Front wall of a small lamp house: it carries the lens barrel behind it and guides a sliding lamp holder through its middle.

Datum: optical axis and your rear face, z = 0, with +z to the front.
- Bridge behind you: front face from 39 to 20 mm below the axis, M2.5 threads at (±10, −24.5).
- Barrel: M2.5 threads on a 46.5 circle at 90°, 210° and 330°. Its front has a 26 mm counterbore, 2.3 deep, for centring.
- Lamp holder: 21.9 mm shaft, moves 4 mm each way. On its +x side is a keyway 3.2 wide, its floor 9.45 from the axis, centred at z = 3 in mid travel. Lock the holder there against a 50 N push along the axis.
- Cover: 58 wide, top 28 above the axis; close its front.

The base lies 39 below the axis. Stray light matters. 200 a year.

Lamp and lens must share one axis, so the plate's 22 bore guides the holder with 0.1 play, and a spigot round the same bore centres the barrel. The spigot is 25.95 across and 2 long, short of the counterbore's floor.

The lock is an M3 set screw from the side, in the plate's mid-thickness. At 6 thick, 1.3 of metal remains each side of its 3.4 clearance hole. That hole runs 9 in, and the last 9 to the bore are threaded. Tightened to 0.3 Nm it presses with about 500 N, which holds 150 N at a friction of 0.15 on two faces.

The 58 square covers the house's front down to the bridge, which it overlaps by 9. Only two screws hold it, low down: a 50 N push pivots it on the bridge's top edge and loads each with 50 x 20/4.5/2 = 111 N, well within an M2.5.

Milled from 6061-T6 flat bar; the cross hole is tapped before the guide is bored. Black anodised.

CAD program (FreeCAD, mm):

```python
"""End plate."""

import math

import FreeCAD as App
import Part
from FreeCAD import Vector

CLEAR = {2: 2.4, 2.5: 2.9, 3: 3.4, 4: 4.5, 5: 5.5, 6: 6.6}


def pair(x, y):
    return [(-x, y), (x, y)]


def circle_of(pcd, count, start):
    angles = [math.radians(start + 360 * i / count) for i in range(count)]
    return [(pcd / 2 * math.cos(a), pcd / 2 * math.sin(a)) for a in angles]


HOUSE_W = 58
PLATE_T, PLATE_CORNER, GUIDE_D = 6, 3, 22
PLATE_SCREWS = pair(10, -24.5)
PLATE_SINK_D = 6
PLATE_SINK_H = 2.5
BARREL_PCD = 46.5
SPIGOT_D = 26
SPIGOT_H = 2
SPIGOT_PLAY = 0.05
LOCK_RELIEF = 9
OVER = 1  # cutters run past the open faces by this much

plate = Part.makeBox(HOUSE_W, HOUSE_W, PLATE_T, Vector(-HOUSE_W / 2, -HOUSE_W / 2, 0))
corners = [e for e in plate.Edges if e.BoundBox.ZLength > PLATE_T / 2]
plate = plate.makeChamfer(PLATE_CORNER, corners)
spigot = Part.makeCylinder((SPIGOT_D - SPIGOT_PLAY) / 2, SPIGOT_H, Vector(0, 0, -SPIGOT_H))
plate = plate.fuse(spigot).removeSplitter()

through = PLATE_T + SPIGOT_H + 2 * OVER
bottom = -SPIGOT_H - OVER
cutters = [Part.makeCylinder(GUIDE_D / 2, through, Vector(0, 0, bottom))]
for x, y in circle_of(BARREL_PCD, 3, 90) + PLATE_SCREWS:
    cutters.append(Part.makeCylinder(CLEAR[2.5] / 2, through, Vector(x, y, bottom)))
for x, y in PLATE_SCREWS:
    cutters.append(
        Part.makeCylinder(PLATE_SINK_D / 2, PLATE_SINK_H + OVER, Vector(x, y, PLATE_T - PLATE_SINK_H))
    )

# Lock screw hole, from the +x side into the guide bore
side = Vector(HOUSE_W / 2 + OVER, 0, PLATE_T / 2)
cutters.append(Part.makeCylinder(3 / 2, HOUSE_W / 2 + OVER, side, Vector(-1, 0, 0)))
cutters.append(Part.makeCylinder(CLEAR[3] / 2, LOCK_RELIEF + OVER, side, Vector(-1, 0, 0)))

for cutter in cutters:
    plate = plate.cut(cutter)

result = plate.removeSplitter()
Part.show(result)
```
